Each wheel of a push-along baby toy is a hollow ABS dome with three loose 5 mm rattle beads inside. This piece closes its open side for good.

Datum: the wheel's axis and the plane of its inner rim; z into the dome; mm.

- Ledge to close on: z 2, from radius 31.8 to 33, with a wall of radius 33.05 round it.
- Hub in the middle: 6.2 across. Four ribs round it also end at z 2, out to radius 5.5.
- The toy's body passes 1 mm from the rim plane, and its bearing collar, 6.4 across round the axle, 0.4 mm. Both come closer by 0.4 when the wheel floats, so nothing may stand out of the rim.
- The beads are choking hazards: the joint must hold 90 N and can't be one that a parent opens.
- Two a toy, 400,000 a year.

A permanent joint between two ABS pieces, made 400,000 times a year, is a job for ultrasonic welding. So the disc is moulded in ABS too, and shaped for the weld.

It is a flat ring 1.2 mm thick, from radius 3.3 to 32.9 mm, which drops in with a little play at hub and wall. On its outer edge runs a ridge of 90 degrees, 0.35 mm high, at radius 32.3 mm, over the ledge. The ridge touches first, melts, and lets the disc down onto the ledge. The hub's ribs then back its middle.

The ridge is 0.76 mm wide at its base. A weld of that width is about 154 mm² round the edge, so 90 N spread evenly round it gives only 0.6 MPa. Pulled outward at the hub alone, 90 N would bend the thin disc to over 100 MPa, and ABS breaks at about 40. So the disc must give no hold there: the gap at the hub is too narrow for a fingernail, and the body stands close in front of it. Once down, the disc's outer face lies 0.8 mm inside the rim, clear of the body. The gap left at the hub is about 0.2 mm, far too small for a bead.

The part in OpenSCAD (millimetres):

```openscad
// Wheel disc. As it lies under the horn, on the tip of its energy director; the weld melts that ridge and sinks the disc onto the ledge.

$fn = 360;

DISC_R = 33;
DISC_T = 1.2;
DISC_SEAT = 2;
// the energy director of the disc's ultrasonic weld, a ridge of 90 degrees
RIDGE_R = 32.3;
RIDGE_H = 0.35;
RIDGE_TIP = 0.06;
HUB_D = 6.2;

face = DISC_SEAT - RIDGE_H;
inner_r = HUB_D / 2 + 0.2;
outer_r = DISC_R - 0.1;

rotate_extrude()
    polygon([
        [inner_r, face - DISC_T],
        [outer_r, face - DISC_T],
        [outer_r, face],
        [RIDGE_R + RIDGE_TIP / 2 + RIDGE_H, face],
        [RIDGE_R + RIDGE_TIP / 2, DISC_SEAT],
        [RIDGE_R - RIDGE_TIP / 2, DISC_SEAT],
        [RIDGE_R - RIDGE_TIP / 2 - RIDGE_H, face],
        [inner_r, face]
    ]);
```
